On a haptic glove's index finger, two inflatable rows meet end to end between the knuckle and the middle joint. This piece anchors them there. Datum: the middle of the finger's flat palm side where the rows meet, with x toward the tip, y toward the little finger and z out of the palm. It closes the gap between two sleeves. The rear seam lies on the plane x = −3 − 0.20y − 0.18z, and the front one on x = 3 − 0.35z. Both sleeves are about 19 mm wide and 19 deep outside, with corners of 5 mm on the palm side and 9 on the back. The rows' soles, 18 mm wide and of woven cloth that doesn't stretch, are sewn to its palm side and to each other, and a rigid fitting 10 mm wide is bonded to its back. The rows can pull it along the finger with up to 7.5 N. It has to slip over a middle joint 61 to 66 mm round and then grip. 20 a year.

Slipping over the joint and then gripping both depend on stretch, so the band is power mesh, a firm elastic cloth, 0.5 mm thick. I cut it to be 58 mm round inside. It stretches by 14% to pass the largest joint. The soles and the fitting keep about 28 mm of it from stretching, so the 30 mm of free mesh takes all 8 mm, or 27%.

Its grip can't hold the rows against their pull. At a friction of 0.5, 7.5 N takes 15 N of squeeze, which on some 470 mm² of band is 32 kPa and would stop the blood. The soles, sewn to each other, have to carry that pull on along the finger; the band only keeps them in place on it.

Even that light grip sets its size. A band cut to the sleeves' 61 mm would miss it on the smallest finger: 61 mm of band on 61 mm of finger isn't stretched at all. So it is cut 3 mm smaller, and stretched to the sleeves' edges as it is sewn. That gives 5% on the smallest joint. The program draws it in place, stretched to 61 mm.

The two seam planes aren't parallel, so the band is a wedge. It is 6 mm long in the middle of the palm side and about 9 mm on the back, and varies from under 5 to just over 10 mm round the ring. Edges cut to those planes meet both sleeves without a pucker.

It is cut flat with those curved edges, 5% shorter round the finger than drawn, and rolled into a ring. The ends butt in the middle of the palm side with a gap of 0.4 mm. The rows cover that place, so the seam doesn't show, and no overlap makes a ridge under them.

The part in FreeCAD (millimetres):

```python
"""Index first band."""

import math
import FreeCAD as App
import Part
from FreeCAD import Vector

NET = 0.5  # unlined stretch mesh, over the digits
SEAM = 0.4  # gap in a butted seam
DIGIT_CORNERS = (0.55, 0.92)
FLAT = 8
BEND_R = 30  # of the flat, at the middle joint
BAND = 3  # an anchor band reaches this far to each side of where two bladders meet
width, back, joint = 19, 11, 39  # 61 round inside, for a middle joint of 61 to 66; joint: flexion as drawn
knuckle, spread, lift, roll, first = Vector(88, -32, 2), -8, -13, 16, 42
row_start = -18  # of the middle joint's bladder, along its track
LENGTH = 80  # of the sleeve that the band is cut from
REACH = 200


def pos(x, y, z):
    return App.Placement(Vector(x, y, z), App.Rotation())


def rot(axis, angle):
    return App.Placement(Vector(), App.Rotation(axis, angle))


def station(s):
    """A place on the straight of the joint's track that leads up to its arc."""
    arc = BEND_R * math.radians(joint / 2)
    return pos(0, 0, BEND_R) * rot(Vector(0, 1, 0), joint / 2) * pos(s + arc, 0, -BEND_R)


def sleeve(inset):
    """A solid bar along X with the finger's rounded outline, drawn in by inset."""
    up, low = (share * width / 2 for share in DIGIT_CORNERS)
    y, z = width / 2, -FLAT - back
    corners = (
        (y - up, -up, up, 90),
        (y - low, z + low, low, 0),
        (low - y, z + low, low, -90),
        (up - y, -up, up, 180),
    )
    arcs = []
    for cy, cz, radius, angle in corners:
        r = radius - inset
        turns = [math.radians(angle - step) for step in (0, 45, 90)]
        arcs.append([Vector(-LENGTH / 2, cy + r * math.cos(t), cz + r * math.sin(t)) for t in turns])
    edges = []
    for i, points in enumerate(arcs):
        edges.append(Part.Arc(*points).toShape())
        edges.append(Part.LineSegment(points[2], arcs[(i + 1) % 4][0]).toShape())
    return Part.Face(Part.Wire(edges)).extrude(Vector(LENGTH, 0, 0))


def anchor_band(start, end):
    """A wedge of power mesh round a finger, between the planes of two sleeves' ends."""
    seam = Part.makeBox(LENGTH, SEAM, 3 * NET, Vector(-LENGTH / 2, -SEAM / 2, -2 * NET))
    band = sleeve(0).cut(sleeve(NET)).cut(seam)
    after = Part.makeBox(REACH, 2 * REACH, 2 * REACH, Vector(0, -REACH, -REACH))
    before = Part.makeBox(REACH, 2 * REACH, 2 * REACH, Vector(-REACH, -REACH, -REACH))
    band = band.common(after.transformed(start.toMatrix()))
    return band.common(before.transformed(end.toMatrix()))


# On the finger's centre line at the knuckle, in the hand's own axes, whose x runs from the wrist toward the fingers
knuckle_frame = (
    App.Placement(knuckle, App.Rotation())
    * rot(Vector(0, 0, 1), spread)
    * rot(Vector(0, 1, 0), -lift)
    * rot(Vector(1, 0, 0), roll)
)

# On the flat, in the middle of its arc over the middle joint
rise = (BEND_R + FLAT) / math.cos(math.radians(joint / 2)) - BEND_R
joint_frame = knuckle_frame * pos(first, 0, 0) * rot(Vector(0, 1, 0), -joint / 2) * pos(0, 0, rise)

# On the flat, where the knuckle's bladder meets the middle joint's
meeting_frame = joint_frame * station(row_start)
own = meeting_frame.inverse()

knuckle_seam = (meeting_frame * pos(-BAND, 0, 0)).Base.x
joint_seam = station(row_start + BAND).Base.x

# Drawn as sewn in: it is cut 58 round inside, and stretched to the sleeves' 61
result = anchor_band(own * pos(knuckle_seam, 0, 0), own * joint_frame * pos(joint_seam, 0, 0))
Part.show(result)
```
